A drone's folding arm is locked open by a screw that one person turns by hand. Depths are from the outer face of the arm's hinge block, along the screw's axis.
- The block has an M10 × 1.5 thread through its 10 mm wall.
- Behind it, from 12.4 to 17.6 mm deep, stands the fixed half's tongue with an 8.5 mm hole leaning 12°. At 13 mm deep the hole's far wall is 4 mm off the axis. Pressing on that wall must draw the joint shut.
- Locked, the screw needs 1 mm of spare travel for wear. 7 mm of backing out must free the tongue.
- A keeper stands 9.7 mm beside the axis: 4 mm shank, and a 7 mm head whose underside is 10 mm above the face. It must stop the screw from coming out.
- A sprung 2.5 mm ball presses on the thread 4 mm deep and should hold the setting.
- Load: about 1 kN across the tip. Wet, with fertiliser.
- 800 a year.

All but the flutes and the knurl sits on one axis, so the screw is turned and knurled on the lathe, and the flutes are milled afterwards. 303 stainless would cut freely, but its sulphur lets fertiliser salts pit it, so the screw must be made of 316.

The tip is an 8 mm dog ending in a cone that leans 12°, like the hole's wall. Screwing in wedges the cone on the far wall and pulls the joint shut. 1 kN on the 8 mm section is only 20 MPa of shear. Bending counts for more: the load acts about 5.3 mm beyond the block's wall, and 5.3 N m on a section modulus of 50 mm³ makes 105 MPa, about half the yield strength of annealed 316.

The flange is 15 mm across and 2 mm thick, and stops 1 mm short of the face to leave travel for wear. It passes the keeper's shank with 0.2 mm to spare and reaches 1.3 mm under its head, so it stops there after 7 mm. The grip above is 11.5 mm across and slips past that head. Wet fingers would slip on a smooth one before the screw is tight, so it has a straight knurl of 36 grooves, 0.4 mm deep. Rolling raises the crests, so the 11.5 mm is the most that the finished knurl may measure; it leaves 0.45 mm beside the keeper's head.

Four 3 mm flutes along the thread give the ball a click every quarter turn. They stay outside the 8 mm dog. A short relief under the flange ends the thread.

The model, in build123d:

```python
"""Lock screw. z = 0 is the flange's underside, 1 mm outside the block's face when locked; the tip points to -z."""

from functools import cache
from math import cos, radians, sin, tan
from build123d import *

CORNERS = (45, 135, 225, 315)  # angles of the four flutes
LEAD_IN = 0.5
LOCK_THREAD = 10
LOCK_FLANGE = (15, 2)
LOCK_HEAD = (11.5, 9)  # the diameter is over the finished knurl, which must pass the keeper's head
LOCK_KNURL = (36, 0.4, 1)  # straight grooves, their depth, and the plain length between them and the flange
LOCK_LEN = 19.5
LOCK_DOG = (8, 8)
LOCK_RELIEF = (8, 2.15)
LOCK_CONE, LOCK_TAPER = 5.5, 12  # the dog's cone wedges on the far wall of the tongue's hole and draws the hinge shut
FLUTE_D = 3
FLUTE_R = 5.6


def polar(r, angle):
    return r * cos(radians(angle)), r * sin(radians(angle))


def section(points, plane=Plane.XZ):
    """A half section (radius, height) to revolve."""
    with BuildSketch(plane) as s:
        Polygon(*points, align=None)
    return s.sketch


HANGING = (Align.CENTER, Align.CENTER, Align.MAX)
LOCK_TIP = LOCK_DOG[0] / 2 - (LOCK_CONE - LEAD_IN) * tan(radians(LOCK_TAPER))
LOCK_NOSE = [(LOCK_TIP - LEAD_IN, -LOCK_LEN), (LOCK_TIP, LEAD_IN - LOCK_LEN), (LOCK_DOG[0] / 2, LOCK_CONE - LOCK_LEN), (LOCK_DOG[0] / 2, LOCK_DOG[1] - LOCK_LEN),
             (LOCK_THREAD / 2, LOCK_DOG[1] + 1 - LOCK_LEN)]
FLUTES = [polar(FLUTE_R, a) for a in CORNERS]


@cache
def make_lock_screw():
    (head_d, head_h), (flange_d, flange_t), (relief_d, relief) = LOCK_HEAD, LOCK_FLANGE, LOCK_RELIEF
    with BuildPart() as p:
        revolve(section([(0, -LOCK_LEN), *LOCK_NOSE, (LOCK_THREAD / 2, -relief), (relief_d / 2, -relief), (relief_d / 2, 0), (flange_d / 2, 0), (flange_d / 2, flange_t),
                         (head_d / 2, flange_t), (head_d / 2, head_h - 0.5), (head_d / 2 - 0.5, head_h), (0, head_h)]), Axis.Z)
        with Locations(FLUTES):
            Cylinder(FLUTE_D / 2, LOCK_LEN, align=HANGING, mode=Mode.SUBTRACT)
        grooves, depth, plain = LOCK_KNURL
        with BuildSketch(Plane.XY.offset(flange_t + plain)):
            with PolarLocations(head_d / 2, grooves, 180 / grooves):
                RegularPolygon(depth, 4)
        extrude(amount=head_h, mode=Mode.SUBTRACT)
    return p.part


result = make_lock_screw()
```
